A camera crane's column has an outer tube of 130 mm with a 108 mm ram sliding in it, and needs a ring at the tube's mouth that keeps the ram from turning and can take out its play by hand. From the tube's top edge as datum, a plastic bush flange, 128 mm across and 5 mm thick, must be held down on that edge. The ram has a lengthwise groove 10.08 mm wide and 3 mm deep for a bought 10 × 8 × 22 mm key with an M4 thread in its back; the torque is 220 N m. Fully down, the ram's 150 mm cap stops 29 mm above the datum. Twelve are made a year.

Nearly everything here is round, so the ring is turned from 6061-T6, drilled, and broached for the key.

- A 24 mm skirt fits over the tube. Four M6 screws hold it; 220 N m at a 65 mm radius puts about 850 N on each.
- An inner step 5 mm above the tube's edge traps the bush flange.
- Above that, the bore closes to 109 mm, which clears the ram by 0.5 mm all round.
- The key's seat is 10.04 mm wide and 22 mm long. About 3.9 kN on its flank makes some 37 MPa in the aluminium. An M4 screw from outside holds the key.
- The upper part is 160 mm across, so its 25.5 mm wall gives full thread to two opposite M8 knobs that press on the ram.

The top ends 27 mm above the datum, 2 mm under the cap.

The model, in OpenSCAD:

```openscad
// Clamp ring, the right way up. z = 0 is the ground; the tube's top edge, the brief's datum, lies at z = COLUMN_TOP.

$fn = 96;

COLUMN_D = 130;
COLUMN_TOP = 1253;
RAM_D = 108;
RAM_TOP = 1282;
CAP_GAP = 2;  // fully down, the ram's cap stands so far over this ring: a stop on the column's lifting screw ends the travel, not the ring
CLAMP_RING_TOP = RAM_TOP - CAP_GAP;
KEY_H = 8;
KEY_L = 22;
KEY_R = 51.3;
KEY_SEAT = 10.04;
CLEARANCE_M4 = 4.5;
CLEARANCE_M6 = 6.6;
eps = 0.1;

// Places around the z axis, with z along the outward normal: a hole goes in there, and a screw's head bears there.
module ring_of(count, r, z, start = 0) {
    for (k = [0 : count - 1])
        rotate([0, 0, start + 360 * k / count])
            translate([r, 0, z])
                rotate([0, 90, 0])
                    children();
}

module drilled(d, depth) {
    translate([0, 0, -depth])
        cylinder(d = d, h = depth + eps);
}

// A body of revolution about z from [radius, z] corners.
module turned(profile) {
    rotate_extrude($fn = 360)
        polygon(profile);
}

difference() {
    r = COLUMN_D / 2 + 0.2;
    turned([
        [r, COLUMN_TOP - 24],
        [73, COLUMN_TOP - 24],
        [73, COLUMN_TOP],
        [80, COLUMN_TOP],
        [80, CLAMP_RING_TOP],
        [RAM_D / 2 + 0.5, CLAMP_RING_TOP],
        [RAM_D / 2 + 0.5, COLUMN_TOP + 5],
        [r, COLUMN_TOP + 5]
    ]);

    // mouth screws, M6
    ring_of(4, 73, COLUMN_TOP - 12)
        drilled(CLEARANCE_M6, 10);

    // ram locks, M8
    ring_of(2, 80, CLAMP_RING_TOP - 10, 150)
        drilled(8, 28);

    // key seat
    translate([0, -KEY_SEAT / 2, CLAMP_RING_TOP - KEY_L - eps])
        cube([KEY_R + KEY_H, KEY_SEAT, KEY_L + 2 * eps]);

    // key screw, M4
    ring_of(1, 80, CLAMP_RING_TOP - KEY_L / 2)
        drilled(CLEARANCE_M4, 28);
}
```
